Needed: 500,000 a year of a small pinion that turns on a fixed, hardened 2.22 mm pin and joins a plastic wheel to the next gear. The plastic wheel fills the height from 3.9 to 5.7 mm above the gearbox floor and has a hole of 6.35 mm with two flats 5.35 mm apart; the next gear has 35 teeth of module 0.5, profile shift -0.4, at 12.75 mm centre distance, between 6.3 and 8.4 mm. The part rests on a boss at 3.9 mm and has the cover above it at 8.7 mm, should float 0.2 mm, and carries 0.028 N m at 1,370 rpm, or 0.16 N m in a stall.

The 12.75 mm centres leave 16 teeth for the pinion, with a shift of +0.4 that also keeps them from being undercut. Stall puts 0.16 / 0.004 = 40 N on them.

Teeth, spigot and bore all lie along one axis, so the part can be pressed from steel powder, then hardened and filled with oil. Only the core rod forms the bore. At 2.3 mm it leaves 0.08 mm of play on the pin, enough for the scatter after hardening.

The spigot is 6.4 mm with flats of 5.4 mm, 1.8 mm long, and presses into the wheel by 0.05 mm. The tooth roots lie at 3.58 mm radius, outside the spigot, so the toothed part forms a shoulder against the wheel. The teeth are 2.7 mm long and cover the next gear's whole width, less 0.2 mm when the two float apart.

A low 5.6 mm hub on top runs against the cover, so the teeth never rub on it.

CAD program (CadQuery, mm):

```python
"""Second pinion: sintered, hardened and filled with oil; it runs on its pin in the bore that the core rod leaves.
z = 0 is the foot of the spigot, 3.9 mm above the gearbox floor."""

import math
import cadquery as cq

CUP_H = 11.3
SHEET = 0.8
NOTCH_DEPTH = 1.8
END_PLAY = 0.2
PRESSURE_ANGLE, BACKLASH = 20, 0.14  # backlash of a mesh, in modules
MESHES = [  # (module, count, shift) of pinion and wheel, from the motor to the output
    ((0.4, 15, 0.25), (0.4, 51, -0.25)),
    ((0.8, 13, 0.25), (0.8, 19, -0.25)),
    ((0.5, 16, 0.4), (0.5, 35, -0.4)),
    ((0.5, 14, 0.3), (0.5, 35, -0.3)),
    ((0.8, 12, 0.25), (0.8, 22, -0.25)),
]
PINIONS = [mesh[0] for mesh in MESHES]
GEAR_BORE = 2.3
HUB_D = 5.6
THRUST_H = 0.1
SPIGOT_D = 6.4
SPIGOT_FLATS = 5.4
ROW_GAP, LOW_ROW_TOP, MIDDLE_ROW_W = 0.5, 3.2, 2.1
PLASTIC_GAP, WHEEL_1_W = 0.6, 1.9  # the gap under and over each plastic wheel also takes the stubs of its gates
CARRIER_T = 0.8
CAN_L = 35.5
CAP_H = 2.5
TAG_OUT = 7
MOTOR_L = CAN_L + CAP_H
FACE_Z = TAG_OUT + MOTOR_L
FLOOR_Z = FACE_Z + SHEET
COVER_Z = FACE_Z + CUP_H - NOTCH_DEPTH
ROOM = COVER_Z - FLOOR_Z
HUB_TOP = ROOM - END_PLAY
MIDDLE_ROW_FOOT = LOW_ROW_TOP + ROW_GAP
MIDDLE_ROW_TOP = MIDDLE_ROW_FOOT + MIDDLE_ROW_W
HIGH_ROW_FOOT, HIGH_ROW_TOP = MIDDLE_ROW_TOP + ROW_GAP, HUB_TOP - THRUST_H
WHEEL_1_FOOT = CARRIER_T + PLASTIC_GAP
WHEEL_2_FOOT, WHEEL_2_TOP = WHEEL_1_FOOT + WHEEL_1_W + PLASTIC_GAP, HIGH_ROW_FOOT - PLASTIC_GAP
WHEEL_2_W = WHEEL_2_TOP - WHEEL_2_FOOT


def polar(radius, angle):
    return radius * math.cos(math.radians(angle)), radius * math.sin(math.radians(angle))


def toothed(teeth, level=0):
    """An involute gear with round roots and a tooth on +x."""
    module, count, shift = teeth
    pressure, pitch = math.radians(PRESSURE_ANGLE), module * count / 2
    base, tip, root = pitch * math.cos(pressure), pitch + module * (1 + shift), pitch - module * (1.25 - shift)
    thickness = math.pi / 2 + 2 * shift * math.tan(pressure) - BACKLASH / 2
    start = max(base, root + 0.3 * module)

    def half_tooth(radius):
        roll = math.acos(min(base / radius, 1))
        return math.degrees(thickness / count + math.tan(pressure) - pressure - math.tan(roll) + roll)

    radii = [start + (tip - start) * (k / 4) ** 1.5 for k in range(5)]
    gear = cq.Workplane("XY", origin=(0, 0, level)).moveTo(*polar(start, -half_tooth(start)))
    for k in range(count):
        turn = 360 * k / count
        rising = [polar(r, turn - half_tooth(r)) for r in radii]
        falling = [polar(r, turn + half_tooth(r)) for r in reversed(radii)]
        gear = (
            gear.spline(rising[1:], includeCurrent=True)
            .threePointArc(polar(tip, turn), falling[0])
            .spline(falling[1:], includeCurrent=True)
            .threePointArc(polar(root, turn + 180 / count), polar(start, turn + 360 / count - half_tooth(start)))
        )
    return gear.close()


def two_flats(diameter, across, height):
    return (
        cq.Workplane("XY")
        .circle(diameter / 2)
        .extrude(height)
        .intersect(cq.Workplane("XY").rect(2 * diameter, across).extrude(height))
    )


def thrust_face(level):
    """The low, tapered hub that runs against the cover."""
    return (
        cq.Workplane("XZ")
        .polyline([(0, level), (HUB_D / 2, level), (HUB_D / 2 - THRUST_H, level + THRUST_H), (0, level + THRUST_H)])
        .close()
    )


spigot, top = WHEEL_2_W, HIGH_ROW_TOP - WHEEL_2_FOOT
pinion = (
    two_flats(SPIGOT_D, SPIGOT_FLATS, spigot)
    .union(toothed(PINIONS[2], spigot).extrude(top - spigot))
    .union(thrust_face(top).revolve(360, (0, 0), (0, 1)))
    .faces("<Z")
    .workplane(origin=(0, 0, 0))
    .hole(GEAR_BORE)
)

result = pinion
```
